Levers on two cross shafts raise a 600 kg platform as the shafts turn through 60°; this one is needed 900 times a year. It sits on a 30 mm shaft with two opposite keys, 8 wide, 20 long and standing 3 mm out, and has 21 mm of shaft between a bush flange and a retaining ring. From the shaft's centre, with the platform down, a pin for the lifting link is 60 mm away at 30° below horizontal, in line with one key. A pin for a tie to the next shaft is 75 away, 75° further round. Both pins have 16 mm press seats. The lifting link brings 1.6 kN and the tie about the same, and the shaft drives the lever with up to 190 N m. It works indoors, some hundred strokes a day.

The keys settle the thickness. At 190 N m they push with 190 / 0.015 = 12.7 kN on 2 x 20 x 3 mm of side face, or 106 MPa. That suits S355 under repeated load; half the thickness would double it. Twenty also leaves 0.5 of play at each face and gives the pins a long press seat.

The outline is stretched round three circles: 27 radius at the shaft and 19 at each pin. Behind the key away from the arm 8.7 mm of hub remains, and each pin has 11 mm round it. The arms themselves are lightly loaded, so I spend no effort on shaping them.

At 900 a year the blank is laser-cut, then the shaft bore and pin seats are finished to size, both keyways are broached and the part is zinc-plated. A laser's cut through 20 mm is too coarse and tapered for two keys to share the load. The 16 mm seats are chamfered on both faces, so pins can be pressed from either side and one lever serves left and right.

CAD program (build123d, mm):

```python
"""Bell crank."""

import math
from build123d import *

STROKE = 60
SHAFT_D = 30
LIFT_ARM = 60
TIE_ARM = 75
TIE_ANGLE = -105
PIN_SEAT = 16
EYE_R = 19
HUB_R = 27
LEVER_T = 20
SWING = math.degrees(math.asin(STROKE / 2 / LIFT_ARM))  # of the bell cranks, each way from level
LEAD_IN = 0.5


def polar(radius, angle, about=(0, 0)):
    return about[0] + radius * math.cos(math.radians(angle)), about[1] + radius * math.sin(math.radians(angle))


def holes(points, diameter):
    """Round holes in the sketch at hand."""
    with Locations(*points):
        Circle(diameter / 2, mode=Mode.SUBTRACT)


def mouths(part, *diameters, z=None):
    """Edges of the bores of these diameters, on one face or on both."""
    return [e for e in part.edges().filter_by(GeomType.CIRCLE) if e.is_closed and any(abs(2 * e.radius - d) < 0.01 for d in diameters) and (z is None or abs(e.center().Z - z) < 0.01)]


def lobes(*eyes):
    """The outline stretched round circles (x, y, radius), given counter-clockwise."""
    ways = [math.degrees(math.atan2(b[1] - a[1], b[0] - a[0]) - math.acos((a[2] - b[2]) / math.dist(a[:2], b[:2]))) for a, b in zip(eyes, eyes[1:] + eyes[:1])]
    edges = []
    for k, (eye, following) in enumerate(zip(eyes, eyes[1:] + eyes[:1])):
        sweep = (ways[k] - ways[k - 1]) % 360
        edges += [Edge.make_three_point_arc(*(polar(eye[2], ways[k - 1] + sweep * t, eye) for t in (0, 0.5, 1))), Edge.make_line(polar(eye[2], ways[k], eye), polar(following[2], ways[k], following))]
    return Face(Wire(edges))


def keyed_bore(diameter, width, depth, angle=0):
    """A bore with a DIN 6885 keyway."""
    with BuildSketch() as bore:
        Circle(diameter / 2)
        Rectangle(diameter / 2 + depth, width, rotation=angle, align=(Align.MIN, Align.CENTER))
    return bore.sketch


LIFT_EYE = polar(LIFT_ARM, -SWING)
TIE_EYE = polar(TIE_ARM, TIE_ANGLE)
KEY_ANGLES, SHAFT_KEYWAY = (150, 330), (8, 3.3)


def bell_crank(*outline):
    with BuildPart() as crank:
        with BuildSketch():
            add(lobes(*outline))
            for angle in KEY_ANGLES:
                add(keyed_bore(SHAFT_D, *SHAFT_KEYWAY, angle), mode=Mode.SUBTRACT)
            holes([TIE_EYE, LIFT_EYE], PIN_SEAT)
        extrude(amount=LEVER_T)
        chamfer(mouths(crank, PIN_SEAT), LEAD_IN)
    return crank.part


result = bell_crank((0, 0, HUB_R), (*TIE_EYE, EYE_R), (*LIFT_EYE, EYE_R))
```
